- Front door of a benchtop sampler, 1,000 a year. It hangs from a rod, swings up level and is then pushed into the case.
- Datum: the rod's axis at mid-width, door shut; y to the rear, z up. The 3 mm rod sits in two shoes with inner faces at x ±114.
- Posts leave an opening 242 mm wide down to z -141. Below them the door closes the whole 300 mm front, with its 29 mm corners. Front face at y -3; deck at z -222. Above the door the top cover's front sheet, 1.5 mm thick and flush with the door, starts at z 7.
- Level, it rests on two ledges 3 mm below the axis, which reach in to x ±110 and run on behind the rod.
- Magnets of 6 x 3 mm on the posts at x ±115.5, z -101, faces at y 3.
- Handle: two M3 screws at x ±97, z -207. Door switch under the deck at x 60, for a 3 x 12 mm magnet.
- A view of at least 185 x 110 mm, through a separate pane.
- Flammability class V-0; pulls of 50 N.

Window frame, wrapped corners and hinge belong in one piece, so the door is moulded in PC-ABS V0. It leaves the mould front to back, with 1° of draft and a slide for each hinge bore.

The skin is 3.5 mm thick. The frame is 6 mm deep and hollowed from behind between ribs. It is 241 mm wide between the posts, and narrows to 227.4 mm at the top to pass between the shoes. The window is 190 x 124 mm.

The wings reach 28.3 mm back round the corners. With a level lower edge their rear corners would swing down to z -222.4 and scrape the deck. The edge therefore rises by 2.5°, which leaves 0.8 mm.

Ribbed horns reach 26 mm past the rod and come down on the ledges, which stops the upward swing. Pockets in the back take the catch magnets, and a small cradle the switch's. Twelve shallow dimples on each wing give the fingers a hold.

The bars beside the window set its width. A pull of 50 N up on the handle, with the horns on their ledges, puts 4.8 N m on each side bar. With a window of 208 mm and no deep ribs that is 130 MPa without the pane's help, and PC-ABS yields near 55. The window is therefore 190 mm wide, and the horns' 3.8 mm ribs run on at full depth, to y 11, down to z -150; they pass 1.2 mm inside the ledges. This brings the bars to 28 MPa, and the horns, at about 43 MPa, are then the most stressed. Ribs thicker than the skin may leave sink marks on the front, for which the first mouldings must be looked at.

The pane's designer is asked to narrow the pane from 217 to 199 mm, so that it fits between the ribs and still laps the window by 4.5 mm on each side.

The model, in CadQuery:

```python
"""Door. Framed window above, and below a panel whose wings wrap the case's corners; it leaves its mould along y."""

import math
import cadquery as cq

SIDES = -1, 1
HALF = 150
CORNER = 29
OPENING = HALF - CORNER  # half width between the posts
POST_END = 182
SEAM = 0.5
GROOVE = 0.6
T = 1.5
DRAFT = 1
RIB_DRAFT = 0.6
DOOR_SKIN, DOOR_FRAME, DOOR_DROP, DOOR_LIP, DOOR_RELIEF = 3.5, 6, 221, 6, 2.5  # the lower edge rises by so many degrees, and swings clear of the deck
DOOR_Z = 323
DOOR_WINDOW_X, DOOR_WINDOW_Z = 95, (-138, -14)
DIMPLE_ANGLES, DIMPLE_Z, DIMPLE_PITCH, DIMPLE_COUNT = (16, 35, 54), -206, 16.5, 4
HINGE_D = 3
SHOE_NOSE = 114
HINGE_BORE = HINGE_D + 0.3
LEDGE_X, HORN_X, HORN_L, HORN_T, HORN_RIB, KNUCKLE_X = 110, 104.5, 26, 4, 8, 101
BAR_RIB_END = -150  # the horns' ribs run on at full depth down to here, and stiffen the bars beside the window
CATCH_X = 115.5
CATCH_Z = 222
MAGNET_D = 6
MAGNET_T = 3
REED_X, REED_MAGNET_D, REED_MAGNET_L = 60, 3, 12
REED_MAGNET_Z = 4.5 - DOOR_DROP  # lies parallel to the reed
HANDLE_SCREW = 97
HANDLE_Z = -207
CLEARANCE = {2: 2.4, 3: 3.4, 4: 4.5}


def polar(r, angle):
    return r * math.cos(math.radians(angle)), r * math.sin(math.radians(angle))


def both(half):
    return -half, half


def lean(depth, angle=DRAFT):
    return abs(depth) * math.tan(math.radians(angle))


def drafted(x, z, y, r=0):
    """Extrudes an oblong from the first end of a y span to the second; it narrows on the way by the draft."""
    oblong = cq.Sketch().rect(abs(x[1] - x[0]), abs(z[1] - z[0]))
    if r:
        oblong = oblong.vertices().fillet(r)
    middle = (sum(x) / 2, y[0], sum(z) / 2)
    return cq.Workplane("XZ", origin=middle).placeSketch(oblong).extrude(y[0] - y[1], taper=DRAFT)


face, half, nose = -DOOR_FRAME / 2, OPENING - SEAM, SHOE_NOSE - 0.3
back, wing_top, wing_end = face + DOOR_SKIN, POST_END - SEAM - DOOR_Z, face + CORNER - 0.7
bore, bar, rib = HINGE_BORE, -5, 2
hollow = LEDGE_X - 2.5  # ends within the horns' ribs, so that no thin slot is left beside them


def plan(inset):
    """The case's front, set in by so much."""
    return (
        cq.Workplane("XY")
        .box(2 * (HALF - inset), 2 * CORNER - inset, DOOR_DROP + wing_top, centered=(True, False, False))
        .edges("|Z and <Y")
        .fillet(CORNER - inset)
        .translate((0, face + inset, -DOOR_DROP))
    )


wings = (
    cq.Workplane("YZ")
    .polyline([
        (face, -DOOR_DROP),
        (wing_end, lean(wing_end - face, DOOR_RELIEF) - DOOR_DROP),
        (wing_end, wing_top - lean(wing_end - face)),
        (face, wing_top),
    ])
    .close()
    .extrude(HALF + 1, both=True)
)
door = plan(0).cut(plan(DOOR_SKIN)).intersect(wings)

# frame, hollowed from the back between its ribs
side = [(half, wing_top - 25), (half, bar + 0.5), (nose, bar + 0.5), (nose, DOOR_LIP)]
frame = (
    cq.Workplane("XZ", origin=(0, face, 0))
    .polyline(side + [(-x, z) for x, z in side[::-1]])
    .close()
    .extrude(-DOOR_FRAME, taper=DRAFT)
)
door = (
    door.union(frame)
    .cut(drafted(both(hollow), (wing_top - 30, bar), (-face, back), 2))
    .cut(drafted(both(DOOR_WINDOW_X + 0.1), (DOOR_WINDOW_Z[0] - 0.1, DOOR_WINDOW_Z[1] + 0.1), (back, face), 3))
    .cut(drafted(both(KNUCKLE_X), (bar + 2.5, DOOR_LIP - 3.5), (-face, -bore / 2), 1))  # channel for the hinge rod
)

rib_profile = (
    cq.Workplane("YZ")
    .polyline([
        (back, BAR_RIB_END - 6),
        (-face, BAR_RIB_END - 5),
        (HORN_RIB - face, BAR_RIB_END),
        (HORN_RIB - face, DOOR_LIP),
        (-face, HORN_L - 1),
        (back, HORN_L - 1),
    ])
    .close()
    .extrude(HALF, both=True)
)

for s in SIDES:
    magnet_z = CATCH_Z - DOOR_Z
    for span in ((wing_top - 25 + rib, magnet_z - MAGNET_D / 2 - rib), (magnet_z + MAGNET_D / 2 + rib, bar - rib)):
        door = door.cut(drafted((s * (hollow + rib), s * (half - rib)), span, (-face, back), 1.5))
    door = door.cut(
        cq.Workplane("XZ", origin=(s * CATCH_X, -face, magnet_z)).circle((MAGNET_D + 0.1) / 2).extrude(MAGNET_T + 0.1)
    )

    # a ribbed horn behind the rod comes down on the cheek's ledge when the door is level
    door = door.union(
        drafted((s * HORN_X, s * (nose - lean(DOOR_FRAME - HORN_T))), (DOOR_LIP - 2, HORN_L), (-face - HORN_T, -face))
    )
    horn_rib = drafted((s * (HORN_X + 0.5), s * (LEDGE_X - 1.2)), (BAR_RIB_END - 7, HORN_L), (back, HORN_RIB - face))
    door = door.union(horn_rib.intersect(rib_profile))

    depth = nose - KNUCKLE_X + 1
    hinge = cq.Solid.makeCone(
        bore / 2 + lean(depth, RIB_DRAFT), bore / 2, depth, cq.Vector(s * nose, 0, 0), cq.Vector(-s, 0, 0)
    )
    door = door.cut(cq.Workplane(obj=hinge))
    door = door.cut(
        cq.Workplane("XZ", origin=(s * HANDLE_SCREW, face, HANDLE_Z)).circle(CLEARANCE[3] / 2).extrude(-DOOR_SKIN)
    )
    door = door.cut(
        cq.Workplane("XY")
        .box(GROOVE, GROOVE / 2, DOOR_DROP + wing_top, centered=(True, False, False))
        .translate((s * OPENING, face, -DOOR_DROP))
    )

    # finger dimples
    dimples = [
        (s * (OPENING + u), face + CORNER - v, DIMPLE_Z + k * DIMPLE_PITCH)
        for v, u in (polar(CORNER + 2.4, a) for a in DIMPLE_ANGLES)
        for k in range(DIMPLE_COUNT)
    ]
    door = door.cut(cq.Workplane("XY").pushPoints(dimples).sphere(3.2))

# cradle for the switch's magnet
length, width = REED_MAGNET_L + 0.6, REED_MAGNET_D + 0.3
along_x = REED_X - length / 2, REED_X + length / 2
along_z = REED_MAGNET_Z - width / 2, REED_MAGNET_Z + width / 2
door = door.union(
    drafted((along_x[0] - T, along_x[1] + T), (along_z[0] - T, along_z[1] + T), (back, -face), 1)
).cut(
    cq.Workplane("XZ", origin=(REED_X, back, REED_MAGNET_Z)).rect(length, width).extrude(back + face)
)

result = door
```
